Each half of a small aeroplane's tailplane slides onto a 6 mm carbon tube and needs a firm end face at the joint, 6,000 a year for left and right together. The foam half has a symmetric section 167 mm long and 18 thick at the root, and its end can be shaped over a depth of 12 mm; the elevator takes the rear: it is hinged 127 mm behind the leading edge, and at the joint its round nose reaches forward to 121.5 mm. The tube lies 67 mm behind the leading edge on the chord plane. At 38 mm, also on the chord plane, the fuselage has a socket 10.5 deep, tapering from 10.5 x 4.7 mm at its mouth to 10.25 x 4.45 at its bottom, and an M3 thumb screw comes down from above, 5 mm inboard of the joint, on both sides of the aircraft. Above and below, the fuselage's end carries a low pad as a mark, 79 to 86 mm behind the leading edge, which is to run on across the joint. Air can twist the half about the tube with 0.3 N m, and the part lives in the sun.

One tube cannot resist twist, so the lock has to do that as well as stop the half sliding off. A tongue, 10 x 4.2 mm at its tip and 9.5 long, fills the socket 29 mm ahead of the tube: 0.3 N m / 0.029 m is 10.3 N, or 0.4 MPa of shear over the 25 mm² left beside its screw hole. Bending asks more. If only the tip bears, 10.3 N x 9.5 mm is 98 N mm, about 3 MPa at the tongue's root. The 1.2 mm floor that it stands on takes half of that above the tongue and half below: 49 N mm / (10.3 x 1.2² / 6 mm³) is 20 MPa, half of the 40 MPa or more at which ASA yields. The hole is drilled 4 mm right through for a brass insert.

The rest is a cup, 10.4 mm deep with 1.2 mm walls, glued over the foam. It stops at 72% of the chord, ahead of the elevator. The tube passes through a plain 6.25 mm hole, because the foam behind guides it.

Everything is symmetric about the chord plane, including the low pads on both faces, so the same piece turned over serves the other side and one mould makes all 6,000. Injection-moulded ASA resists sunlight, and holds the tongue's fit if the mould is gated at the tongue's tip: the tongue is 4.2 mm thick, and fed through the 1.2 mm floor, which freezes first, it would sink and leave voids where the insert grips.

The part in CadQuery (millimetres):

```python
"""Stabiliser rib, as it lies on the left of the aircraft.

x runs outboard from the aircraft's middle (the joint is at 51.5), y aft from its nose (the leading edge is at 883) and z up from the chord plane.
"""

import math
import cadquery as cq

PLASTIC_DRAFT, CORNER = 0.8, 0.5
MOULDED_PLAY = 0.25
TRAILING_EDGE = 3  # the thinnest foam that fills
RIB_WALL = 1.2
JOINT_GAP = 0.1
MARK_HIGH = 0.4
TAIL_JOINT, TAIL_RIB_W = 51.5, 10.5
TAIL_ROOT = (TAIL_JOINT + TAIL_RIB_W, 883, 1050, 18)
TAIL_RIB_END = 0.722
TAIL_TUBE_Y = 950
TAIL_TUBE_D = 6
TAIL_LOCK = (46.5, 921)
TAIL_MARK = (962, 969)
LOCK_TONGUE = (10, 4.2, 9.5)
INSERT_D = 4


def lean(angle):
    return math.tan(math.radians(angle))


def grown(outline, by):
    """A polygon with each side moved outward."""
    pairs = list(zip(outline, outline[1:] + outline[:1]))
    turn = math.copysign(1, sum(a[0] * b[1] - b[0] * a[1] for a, b in pairs))
    sides = [cq.Vector(b[1] - a[1], a[0] - b[0]).normalized() * turn for a, b in pairs]
    moved = [cq.Vector(*p) + (m + n) * (by / (1 + m.dot(n))) for p, m, n in zip(outline, sides[-1:] + sides, sides)]
    return [(p.x, p.y) for p in moved]


def foil_point(u, chord, thick, side):
    """Distance from the nose and height of a NACA four-digit section's upper (1) or lower (-1) skin; u is the root of the chord's share."""
    s = u * u
    half = 5 * (thick - 0.35 * TRAILING_EDGE) * (0.2969 * u - 0.126 * s - 0.3516 * s ** 2 + 0.2843 * s ** 3 - 0.1036 * s ** 4)
    nose_draft = 0.08 * thick * (u - s)
    return cq.Vector(chord * s + nose_draft, side * (half + s * TRAILING_EDGE / 2))


def panel_section(row, inset=0.0, end=1.0):
    """The section's outline, moved in by inset and cut off at the share end."""
    x, front, rear, thick = row
    skins = []
    for side in (1, -1):
        points, first = [cq.Vector(x, front + 1.25 * inset, 0)], 0.03 * inset
        for k in range(1, 15):
            u = first + (math.sqrt(end) - first) * k / 14
            p, ahead = (foil_point(v, rear - front, thick, side) for v in (u, u + 1e-4))
            way = (ahead - p).normalized()
            points.append(cq.Vector(x, front + p.x + inset * side * way.y * (k < 14), p.y - inset * side * way.x))
        skins.append(cq.Edge.makeSpline(points, parameters=[float(k) for k in range(15)]))
    tail = cq.Edge.makeLine(skins[0].endPoint(), skins[1].endPoint())
    return cq.Wire.assembleEdges([skins[0], tail, skins[1]])


def skin(row, y, side):
    """Height of a panel's upper or lower skin."""
    return foil_point(math.sqrt((y - row[1]) / (row[2] - row[1])), row[2] - row[1], row[3], side).y


def root_form(root, x0, x1, inset, end, draft=0.0):
    """A slice of a panel's root, for the cup and the room in it; it shrinks with draft from x0 to x1."""
    more = abs(x1 - x0) * lean(draft)
    wide = panel_section((x0, *root[1:]), inset, end)
    narrow = panel_section((x1, *root[1:]), inset + more, end - more / (root[2] - root[1]))
    return cq.Workplane(obj=cq.Solid.makeLoft([wide, narrow], True))


def lock_tongue(joint, y):
    """A panel's tongue, which stands inboard from the joint's face and takes a brass insert"""
    wide, high, length = LOCK_TONGUE
    more = 2 * length * lean(PLASTIC_DRAFT)
    return (
        cq.Workplane("YZ", origin=(joint - length, y, 0))
        .rect(wide, high)
        .workplane(offset=length)
        .rect(wide + more, high + more)
        .loft(ruled=True)
        .faces("<X")
        .edges()
        .chamfer(0.6)
    )


def rib_mark(root, span, joint, rim):
    """A low ridge across a rib's upper face."""
    side = [(y, skin(root, y, 1) + high) for ys, high in ((span, MARK_HIGH - 0.2), (span[::-1], -0.6)) for y in ys]
    return (
        cq.Workplane("YZ", origin=(joint, 0, 0))
        .polyline(side)
        .close()
        .workplane(offset=rim - joint)
        .polyline(grown(side, (rim - joint) * lean(PLASTIC_DRAFT)))
        .close()
        .loft(ruled=True)
    )


def tail_cup():
    joint, rim = TAIL_JOINT + JOINT_GAP, TAIL_JOINT + TAIL_RIB_W
    chord = TAIL_ROOT[2] - TAIL_ROOT[1]
    mark = rib_mark(TAIL_ROOT, TAIL_MARK, joint, rim)
    room = root_form(TAIL_ROOT, rim + 1, joint + RIB_WALL, RIB_WALL, TAIL_RIB_END - RIB_WALL / chord, PLASTIC_DRAFT)
    room = room.faces("<X").edges().fillet(CORNER)
    tube = (
        cq.Workplane("YZ", origin=(joint - 1, TAIL_TUBE_Y, 0))
        .circle((TAIL_TUBE_D + MOULDED_PLAY) / 2)
        .extrude(rim - joint + 1)
    )
    return (
        root_form(TAIL_ROOT, rim, joint, 0, TAIL_RIB_END, PLASTIC_DRAFT)
        .union(mark)
        .union(mark.mirror("XY"))
        .cut(room)
        .cut(tube)
    )


def make_stabiliser_rib():
    bore = cq.Workplane("XY", origin=(*TAIL_LOCK, -15)).circle(INSERT_D / 2).extrude(30)
    return tail_cup().union(lock_tongue(TAIL_JOINT + JOINT_GAP, TAIL_LOCK[1])).cut(bore)


result = make_stabiliser_rib()
```
